A piezo bender is clamped at its root between the two flanges of a frame. Cheeks on both sides of the bender make the clamp.

Datum: start of the clamp, at the bender's mid-height; y to the rear, z up.
- Bender: 0.23 mm thick and 1.6 mm tall; ceramic to y = 1.3 mm, then a flush filler to the frame's end at y = 1.7 mm.
- Flanges: phenolic laminate, inner faces at z = ±0.8 mm, glued to the cheeks' edges.
- Moment at the root: 0.042 N at 9.45 mm, or 0.40 N·mm, bending the bender sideways in both directions.
- A 0.07 mm wire is soldered to each ceramic face, at y = 0.75 mm on one side and 0.95 mm on the other.
- The ceramic face with its wire at y = 0.75 mm carries up to 210 V; the other is grounded.

Make 20 a year.

The bender alone would meet the flanges on ceramic edges 0.1 mm thick. The cheeks give the joint broader edges and set them further apart.

At 0.2 mm thick, the two cheeks have their middles 0.43 mm apart. The moment becomes a pair of forces of 0.40 / 0.43 = 0.93 N. Each cheek passes its force through two edges of 1.45 × 0.2 mm, so the glue sees about 1.6 MPa.

The cheek is 1.6 mm tall, to meet both flanges, and runs the full 1.7 mm of the clamp, over the joint between ceramic and filler. Its front tapers to 0.5 mm tall over the first 0.25 mm. A window, 0.56 × 0.7 mm, starts at y = 0.62 and takes in both solder points, so one shape serves either side.

Phenolic laminate insulates the ceramic face round the window, and the laser cuts it in one pass. The cheek doesn't keep the 210 V off the frame: the bender is as tall as the gap, so its live edges touch the flanges. These must insulate too, and their phenolic laminate does.

CAD program (OpenSCAD, mm):

```openscad
// Root cheek. It covers a piezo plate's tang, and takes the bending moment into the flanges.
//
// It is drawn flat: x runs to the rear, and the clamp starts at x = 6.1; y runs up from the bender's mid-height; z is the thickness.

$fn = 96;

WEB_H = 1.6;
FRAME_REAR = 7.8;
EAR_Y = [6.5, 7.5];
EAR_RAIL = 0.22;
EAR_WINDOW = [EAR_Y[0] + EAR_RAIL, EAR_Y[1] - EAR_RAIL];
PZT_Y = [-2.4, 6.1];
CHEEK_T = 0.2;
CHEEK_NOSE = 0.25;
CHEEK_WINDOW_H = 0.7;

module outline() {
    polygon([
        [PZT_Y[1], -CHEEK_NOSE],
        [PZT_Y[1] + CHEEK_NOSE, -WEB_H / 2],
        [FRAME_REAR, -WEB_H / 2],
        [FRAME_REAR, WEB_H / 2],
        [PZT_Y[1] + CHEEK_NOSE, WEB_H / 2],
        [PZT_Y[1], CHEEK_NOSE]
    ]);
}

module window() {
    translate([EAR_WINDOW[0], -CHEEK_WINDOW_H / 2])
        square([EAR_WINDOW[1] - EAR_WINDOW[0], CHEEK_WINDOW_H]);
}

linear_extrude(height = CHEEK_T)
    difference() {
        outline();
        window();
    }
```
